Operators plug a switch box and a pendant into the front of a benchtop robot. The sockets must sit back from the front panel, so that the plugs are out of harm's way. Datum: middle of the panel opening's sill, on the panel's outer face.

- Panel: 1.2 mm steel sheet, upright to 25 mm above the sill, then leaning back at a rise of 34°.
- Opening: 136 mm wide, from the sill up the slope to 43 mm behind the datum.
- Sockets: D-sub, mounted from behind on one shared circuit board, facing forward 43 mm back and 19 mm up. The 25-way is 27 mm left, the 15-way 30 mm right.
- Jack screws: M3, 47.04 and 33.32 mm apart. Standard cut-outs: 42.5 and 28.8 by 11.4 mm.
- The opening must be closed behind the plugs, look like part of the panel and bear hands pulling at plugs.
- 400 a year.

The part is a niche: a back wall for the sockets, a floor and two sides. I fold it from one laser-cut blank of 1.2 mm DC01, the panel's own thickness, so that it can be welded into the panel and powder-coated with it. No screw heads show, and the welds carry the pull of the plugs.

Three bends do it, one for the floor and one for each side. The sides stop 0.2 mm above the floor's level, so the folds don't collide. The sides' upper edges follow the underside of the 34° slope, and the niche stays open at the top for fingers and cables. The back wall's upper edge is level and meets the opening's edge, where it is welded. For this the wall stands 0.8 mm higher between the side bends than at them. At the bends' height it would leave a slit in plain view, 1.2 mm x tan 34° = 0.8 mm, and too wide for a clean weld in 1.2 mm sheet. The bends themselves stay lower, or they would run into the slope's underside. That leaves a gap in each corner, 1.2 mm wide and at most 0.8 mm high, which the end of the weld fills.

Powder narrows every hole, so each D-shaped cut-out is 0.1 mm larger all round than the standard one. Narrow ears, 3.6 mm high, extend it sideways for the jack screws. One cut-out thus serves both shell and screws. The ears allow for powder too: 0.1 mm on each edge leaves 3.4 mm, the usual clearance for M3, and they end 1.8 mm beyond the screws' centres. Ears of 3.2 mm would come down to 3.0 mm, which gives an M3 screw no play.

CAD program (build123d, mm):

```python
"""Socket plate. The brief's datum lies at x 36, y -315, z 60. Z points up, and the sockets face -y."""

import math
from build123d import *

SHEET = 1.2


def both(half, middle=0):
    return middle - half, middle + half


FRAME_FRONT = -254
RIM_Z = 10
TABLE_X = 36
FASCIA_Y = -315
FASCIA_LOW = RIM_Z - 2 * SHEET
CREASE_Z, FASCIA_TOP, SLOPE = 85, 120, 34
SLOPE_RUN = (FASCIA_TOP - CREASE_Z) / math.tan(math.radians(SLOPE))
FASCIA_BACK = -255.5
RECESS_W, RECESS_Y, RECESS_Z = 136, -272, 60
SOCKET_Z, SWITCH_BOX_X, PENDANT_X = 79, 9, 66
DSUB = {15: (33.32, 24.66, 28.8), 25: (47.04, 38.38, 42.5), 37: (63.5, 54.84, 59.1)}  # IEC 60807-3: screw spacing, socket shell and rear-mount cut-out
DSUB_CUTOUT_H = 11.4
COAT = 0.1
WAYS = {"+X": (1, 0, 0), "-X": (-1, 0, 0), "+Y": (0, 1, 0), "-Y": (0, -1, 0), "+Z": (0, 0, 1), "-Z": (0, 0, -1)}
CUT = Mode.SUBTRACT


def block(xs, ys, zs, mode=Mode.ADD, r=0, axis=Axis.Z):
    """A box between limits, with its edges along axis rounded."""
    box = Solid.make_box(xs[1] - xs[0], ys[1] - ys[0], zs[1] - zs[0], Plane((xs[0], ys[0], zs[0])))
    add(box.fillet(r, box.edges().filter_by(axis)) if r else box, mode=mode)


def outline(plane, corners, r=0):
    """A closed sketch. A corner (a, b, radius) has its own rounding."""
    with BuildSketch(plane) as sketch:
        with BuildLine():
            Polyline(*[corner[:2] for corner in corners], close=True)
        make_face()
        for a, b, *own in corners:
            if radius := own[0] if own else r:
                fillet(sketch.vertices().sort_by_distance((a, b, 0))[0], radius)
    return sketch.sketch


def prism(axis, limits, corners, mode=Mode.ADD, r=0):
    """An outline drawn in the two other coordinates, in the order x, y, z, and extruded between limits."""
    plane = {"X": Plane.YZ.offset(limits[0]), "Y": Plane.XZ.offset(-limits[0]), "Z": Plane.XY.offset(limits[0])}[axis]
    extrude(outline(plane, corners, r), limits[1] - limits[0], dir=WAYS["+" + axis], mode=mode)


def beside(points, t):
    """The line that runs t to the left of points."""
    steps = [(Vector(b) - Vector(a)).normalized() for a, b in zip(points, points[1:])]
    lefts = [Vector(-s.Y, s.X) for s in (steps[0], *steps, steps[-1])]
    return [tuple(Vector(p) + (a + b) * (t / (1 + a.dot(b))))[:2] for p, a, b in zip(points, lefts, lefts[1:])]


def folded(axis, limits, points, t=SHEET, r=None):
    """Bent sheet. Points run along one face, the metal lies to their left, and r is the inner radius."""
    r = r or t
    lefts = [(Vector(b) - Vector(a)).cross(Vector(c) - Vector(b)).Z > 0 for a, b, c in zip(points, points[1:], points[2:])]
    near = [(*p, radius) for p, radius in zip(points, (0, *(r + t * left for left in lefts), 0))]
    far = [(*p, radius) for p, radius in zip(beside(points, t), (0, *(r + t * (not left) for left in lefts), 0))]
    prism(axis, limits, near + far[::-1])


def dsub_outline(wide, high, r):
    """A D with sides that lean 10 degrees, so wide over its rounded corners."""
    lean = math.radians(10)
    top = wide / 2 - r + r / math.tan(math.pi / 4 - lean / 2)
    low = top - high * math.tan(lean)
    return [(-low, -high / 2, r), (low, -high / 2, r), (top, high / 2, r), (-top, high / 2, r)]


def dsub_cutout(pins, x, y, z):
    """The plug's shell passes through it and goes over the socket's. The jack screws stand in its two ears."""
    corners = dsub_outline(DSUB[pins][2] + 2 * COAT, DSUB_CUTOUT_H + 2 * COAT, 3.4)
    prism("Y", both(2, y), [(a + x, b + z, r) for a, b, r in corners], CUT)
    ear = 1.7 + COAT  # half of M3's clearance, and the powder on the edge
    block(both(DSUB[pins][0] / 2 + ear, x), both(2, y), both(ear, z), CUT, r=ear - 0.05, axis=Axis.Y)


FRONT_SOCKETS = ((25, SWITCH_BOX_X), (15, PENDANT_X))
FASCIA_LINE = [(FASCIA_BACK, FASCIA_TOP), (FASCIA_Y + SLOPE_RUN, FASCIA_TOP), (FASCIA_Y, CREASE_Z), (FASCIA_Y, FASCIA_LOW), (FRAME_FRONT + 16, FASCIA_LOW)]
FASCIA_INSIDE = beside(FASCIA_LINE, SHEET)


def under_slope(y):
    """The height of the slope's inner face."""
    return FASCIA_INSIDE[2][1] + (y - FASCIA_INSIDE[2][0]) * math.tan(math.radians(SLOPE))


left, right = both(RECESS_W / 2, TABLE_X)
front, bend = FASCIA_Y + SHEET, RECESS_Y - SHEET
top = under_slope(bend)
with BuildPart() as plate:
    # Between the side bends the wall reaches the opening's edge; the bends end lower, under the slope
    folded("X", (left + SHEET, right - SHEET), [(RECESS_Y, under_slope(RECESS_Y)), (RECESS_Y, RECESS_Z), (front, RECESS_Z)])
    folded("Z", (RECESS_Z + SHEET, top), [(left, front), (left, RECESS_Y), (right, RECESS_Y), (right, front)])
    block((left, right), (front, bend - 0.3), (RECESS_Z - SHEET, RECESS_Z))
    for x in (left - SHEET, right):
        block((x, x + SHEET), (front, bend - 0.3), (RECESS_Z + 0.2, RECESS_Z + SHEET))
    prism("X", (left - 2, right + 2), [(front, FASCIA_INSIDE[2][1] - 0.4), (front + 0.6, under_slope(front + 0.6)), (bend, top), (bend, top + 1), (front, top + 1)], CUT)
    for pins, x in FRONT_SOCKETS:
        dsub_cutout(pins, x, RECESS_Y, SOCKET_Z)

result = plate.part
```
